This piece closes the drive end of a servo motor, mounts it on the machine and carries the shaft's fixed bearing; 20,000 are needed a year. Measured rearwards from the machine face, it meets a 95 mm register just over 3 mm deep in front, four M8 screws on a 115 mm diagonal circle, a 30 x 40 x 7 shaft seal from 3.5 mm, a 52 x 15 mm bearing from 14 mm with a 2 mm circlip of 15 degree bevel behind it, and at 10 mm the housing, 97.4 mm across, with a flute of 9.5 mm radius round each M8 screw, an 84 mm bore, a 2 mm O-ring, four M4 screws reaching 6 mm in at (±41.5, ±25.5) and a 3 mm pin reaching 3 mm in at (25.5, -41.5). The bearing brings 790 N sideways and 120 N endways, the housing 15 N m; coolant splashes the front, motors stand at 110 mm pitch, and potted windings begin at 36.5 mm.

Bearing seat, pilot and housing spigot must share one axis, so one piece carries all three. At 20,000 a year it is die-cast in A380 and its fits and mating faces are turned.

The flange is 98 mm square, which leaves at least 3.6 mm outside the 9 mm screw holes. The hub is 61 mm across at its end: 4.5 mm of wall round the bearing and 2.8 mm behind the circlip's groove. The groove has the circlip's 15 degree flank, so the clip wedges the bearing against its shoulder whatever its width tolerance. The hub ends at 34.5 mm, 2 mm short of the windings.

A dished front with eight ribs and a hollow behind it keep the web between 3.7 and 4.9 mm thick, and pockets core out the flange under the housing. The M4 holes are tapped 7.9 mm deep for 6 mm of screw. They are drilled flat-bottomed, since only 1 mm of metal is left in front of them.

The model, in FreeCAD:

```python
"""Front shield."""

import math
import FreeCAD as App
import Part
from FreeCAD import Vector

FLANGE, FLANGE_T, FLANGE_R = 98, 10, 5
PILOT_D, PILOT_H, PILOT_BORE = 95, 3, 85.5
BOLT_CIRCLE, BOLT_D = 115, 9
DISH_RIM_Z, DISH_HUB_Z, DISH_WALL = 4.5, 9.5, 3.5
NOSE_D, NOSE_Z = 46, 2.5
RIBS, RIB_T, RIB_Z, RIB_ROOT = 8, 1.8, 3.3, 0.8
SEAL_OD = 40
SEAL_W = 7
SEAL_Z = 3.5
SEAL_STOP_D, SEAL_STOP_T, RELIEF_D = 36, 1.8, 41
FRONT_HUB_D, FRONT_HUB_END = 61, 34.5
POCKET_CIRCLE, POCKET_W, POCKET_ANGLE, FLUTE_POCKET_ANGLE, POCKET_Z = 91, 2.8, 48, 74, 4.5
WEDGE_CLIP_D, WEDGE_CLIP_T, WEDGE_CLIP_BEVEL, WEDGE_ANGLE, WEDGE_GROOVE_D, WEDGE_GROOVE_W = 54, 2, 1.5, 15, 55.4, 1.8
LEAD_IN = 0.5
FLUTE_R = 9.5
TIE_X = 41.5
TIE_Y = 25.5
TIES = [(i * TIE_X, j * TIE_Y) for i in (1, -1) for j in (1, -1)]
HOUSING_BORE = 84
SPIGOT_L, SPIGOT_WALL, SPIGOT_PLAY = 7, 3.5, 0.02  # JS7/js7 on the sizes as drawn: the shields' spigots centre the rotor in the stator
GROOVE_W = 2.7
GROOVE_DEPTH = 1.5
GROOVE_LAND = 1.5
PIN_AT = (TIE_Y, -TIE_X)
PIN_HOLE = 3.2
PIN_DEPTH = 3.6
INNER_DRAFT = 1.5
FRONT_BEARING, FRONT_BEARING_Z = (25, 52, 15, 33.6), 14  # 6205: bore, outside, width, inner ring
FRONT_BEARING_END = FRONT_BEARING_Z + FRONT_BEARING[2]
SEAT_GRIP = 0.02
TAP_DRILL = {3: 2.5, 4: 3.3, 6: 5}
TIE_TAP = (4, 7.9, 9)
ORIGIN, Z_AXIS = Vector(0, 0, 0), Vector(0, 0, 1)


def tan(degrees):
    return math.tan(math.radians(degrees))


def polar(radius, degrees):
    return radius * math.cos(math.radians(degrees)), radius * math.sin(math.radians(degrees))


def ring_of(diameter, count, start=0):
    return [polar(diameter / 2, start + 360 / count * k) for k in range(count)]


BOLTS = ring_of(BOLT_CIRCLE, 4, 45)


def outline(corners):
    """A closed wire through corners (x, y) or (x, y, radius)."""
    points = [Vector(c[0], c[1], 0) for c in corners]
    runs = []
    for k, corner in enumerate(corners):
        point = points[k]
        if len(corner) == 2:
            runs.append((point,))
            continue
        radius = corner[2]
        back = (points[k - 1] - point).normalize()
        ahead = (points[(k + 1) % len(points)] - point).normalize()
        half = back.getAngle(ahead) / 2
        setback = radius / math.tan(half)
        middle = (back + ahead).normalize() * (radius / math.sin(half) - radius)
        runs.append((point + back * setback, point + middle, point + ahead * setback))
    edges = []
    for run, following in zip(runs, runs[1:] + runs[:1]):
        if len(run) == 3:
            edges.append(Part.Arc(*run).toShape())
        edges.append(Part.LineSegment(run[-1], following[0]).toShape())
    return Part.Wire(edges)


def turned(corners):
    """A half section of corners (radius, z), revolved about z."""
    section = outline(corners).rotated(ORIGIN, Vector(1, 0, 0), 90)
    return Part.Face(section).revolve(ORIGIN, Z_AXIS, 360)


def tapped_hole(d, thread, depth):
    """The room of a blind tapped hole that goes down from z = 0."""
    core = TAP_DRILL[d] / 2
    return turned([(0, 0), (d / 2, 0), (d / 2, -thread), (core, -thread), (core, -depth), (0, -depth)])


def spigot_outline(diameter, root, length, play=SPIGOT_PLAY):
    """From the root to the tip of a spigot with its O-ring groove and lead-in; a negative length points forward."""
    r, way = (diameter - play) / 2, math.copysign(1, length)
    floor, near, far = diameter / 2 - GROOVE_DEPTH, root + way * GROOVE_LAND, root + way * (GROOVE_LAND + GROOVE_W)
    return [(r, root), (r, near), (floor, near), (floor, far), (r, far), (r, root + length - way * LEAD_IN), (r - LEAD_IN, root + length)]


def front_dish():
    """The room between the pilot ring and the hub, less the ribs."""
    rim, nose = PILOT_BORE / 2, NOSE_D / 2
    top = -PILOT_H - 1
    dish = turned([(rim + 0.05, top), (rim - 0.4, DISH_RIM_Z, 1), (nose + 0.4, DISH_HUB_Z, 1), (nose - 0.05, NOSE_Z - 1), (0, NOSE_Z - 1), (0, top)])
    rib = [(-RIB_T / 2, RIB_Z), (RIB_T / 2, RIB_Z), (RIB_T / 2 + 0.4, DISH_HUB_Z + 1), (-RIB_T / 2 - 0.4, DISH_HUB_Z + 1)]
    section = Part.makePolygon([Vector(nose - 1, y, z) for y, z in rib + rib[:1]])
    blade = Part.Face(section).extrude(Vector(rim - nose + 2, 0, 0))
    dish = dish.cut([blade.rotated(ORIGIN, Z_AXIS, 360 / RIBS * k) for k in range(RIBS)])
    flanks = [face for face in dish.Faces if isinstance(face.Surface, Part.Plane) and abs(face.normalAt(0, 0).z) < 0.5]
    return dish.makeFillet(RIB_ROOT, [edge for face in flanks for edge in face.Edges if edge.BoundBox.ZMax > RIB_Z + 0.01])


def slot_outline(radius, angle, width, z):
    """A round-ended slot at height z along an arc about the z axis, with its middle on +x."""
    half, r = angle / 2, width / 2
    outer = [Vector(*polar(radius + r, a), z) for a in (-half, 0, half)]
    inner = [Vector(*polar(radius - r, a), z) for a in (half, 0, -half)]
    end = Vector(*polar(radius, half), z) + Vector(*polar(r, half + 90), 0)
    start = Vector(*polar(radius, -half), z) + Vector(*polar(r, -half - 90), 0)
    arcs = [outer, (outer[2], end, inner[0]), inner, (inner[2], start, outer[0])]
    return Part.Wire([Part.Arc(*arc).toShape() for arc in arcs])


def flange_pockets():
    """Core out the flange where the housing covers it: along each side, round each of the housing's flutes, and beside them where there is neither screw nor pin."""
    top = FLANGE_T + 1
    inset = (top - POCKET_Z) * tan(3)

    def slot(radius, angle):
        return Part.makeLoft([slot_outline(radius, angle, POCKET_W - 2 * inset, POCKET_Z), slot_outline(radius, angle, POCKET_W, top)], True, True)

    side = slot(POCKET_CIRCLE / 2, POCKET_ANGLE)
    flute = slot(FLUTE_R + POCKET_W / 2 + 0.4, FLUTE_POCKET_ANGLE)
    flute = flute.rotated(ORIGIN, Z_AXIS, 180).translated(Vector(BOLT_CIRCLE / 2, 0, 0))
    pockets = []
    for quarter in range(4):
        pockets.append(side.rotated(ORIGIN, Z_AXIS, 90 * quarter))
        pockets.append(flute.rotated(ORIGIN, Z_AXIS, 45 + 90 * quarter))
    for x, y in [(y, x) for x, y in TIES if (y, x) != PIN_AT]:
        pockets.append(Part.makeCone(POCKET_W * 0.6 - inset, POCKET_W * 0.6, top - POCKET_Z, Vector(x, y, POCKET_Z)))
    return pockets


FRONT_BORE_R = (FRONT_BEARING[1] - SEAT_GRIP) / 2
FRONT_BORE = [(SEAL_OD / 2 + LEAD_IN, NOSE_Z), (SEAL_OD / 2, NOSE_Z + 1), (SEAL_OD / 2, SEAL_Z + SEAL_W), (SEAL_STOP_D / 2, SEAL_Z + SEAL_W),
              (SEAL_STOP_D / 2, SEAL_Z + SEAL_W + SEAL_STOP_T), (RELIEF_D / 2, SEAL_Z + SEAL_W + SEAL_STOP_T), (RELIEF_D / 2, FRONT_BEARING_Z),
              (FRONT_BORE_R, FRONT_BEARING_Z), (FRONT_BORE_R, FRONT_HUB_END - 2 * LEAD_IN), (FRONT_BORE_R + LEAD_IN, FRONT_HUB_END)]
FRONT_SPIGOT = spigot_outline(HOUSING_BORE, FLANGE_T, SPIGOT_L)
PILOT = [(PILOT_D / 2 - LEAD_IN, -PILOT_H), (PILOT_D / 2, LEAD_IN - PILOT_H), (PILOT_D / 2, 0)]


def wedge_flank(radius):
    """A point on the cone that the bevelled circlip and its groove share."""
    return radius, FRONT_BEARING_END + WEDGE_CLIP_T + (WEDGE_CLIP_D / 2 - WEDGE_CLIP_BEVEL - radius) * tan(WEDGE_ANGLE)


def wedge_groove():
    floor, mouth = wedge_flank(WEDGE_GROOVE_D / 2), wedge_flank(FRONT_BORE_R - 1)
    return [(mouth[0], floor[1] - WEDGE_GROOVE_W), (floor[0], floor[1] - WEDGE_GROOVE_W), floor, mouth]


def flange_outline(inset, z):
    half, radius = FLANGE / 2 - inset, FLANGE_R - inset
    corners = [(half, half, radius), (-half, half, radius), (-half, -half, radius), (half, -half, radius)]
    return outline(corners).translated(Vector(0, 0, z))


def front_body():
    """The front shield before its bores, groove and holes are cut."""
    hub, end, tip = FRONT_HUB_D / 2, FRONT_HUB_END, FLANGE_T + SPIGOT_L
    lip, floor = HOUSING_BORE / 2 - SPIGOT_WALL, DISH_RIM_Z + DISH_WALL + 1.2
    body = Part.makeLoft([flange_outline(FLANGE_T * tan(1), 0), flange_outline(0, FLANGE_T)], True, True)
    body = body.fuse(turned([(0, -PILOT_H), *PILOT, (0, 0)]))
    body = body.fuse(turned([(0, FLANGE_T), *FRONT_SPIGOT, (0, tip)])).removeSplitter()
    body = body.cut(turned([(lip + 0.4, tip + 1), (lip, floor, 1), (hub - 1, DISH_HUB_Z + DISH_WALL), (hub - 1, tip + 1)]))
    body = body.fuse(turned([(0, FLANGE_T), (hub + (end - FLANGE_T) * tan(INNER_DRAFT), FLANGE_T), (hub, end), (0, end)])).removeSplitter()
    body = body.cut(front_dish())
    body = body.cut(flange_pockets())
    return body.cut(Part.makeCylinder(NOSE_D / 2 + 1, 2, Vector(0, 0, NOSE_Z - 2)))


shield = front_body()
shield = shield.cut(turned([(0, NOSE_Z), *FRONT_BORE, (0, FRONT_HUB_END)]))
shield = shield.cut(turned(wedge_groove()))
holes = [Part.makeCylinder(BOLT_D / 2, FLANGE_T + 2, Vector(x, y, -1)) for x, y in BOLTS]
holes += [tapped_hole(*TIE_TAP).translated(Vector(x, y, FLANGE_T)) for x, y in TIES]
holes.append(Part.makeCylinder(PIN_HOLE / 2, PIN_DEPTH, Vector(*PIN_AT, FLANGE_T - PIN_DEPTH)))
shield = shield.cut(holes)

result = shield.removeSplitter()
Part.show(result)
```
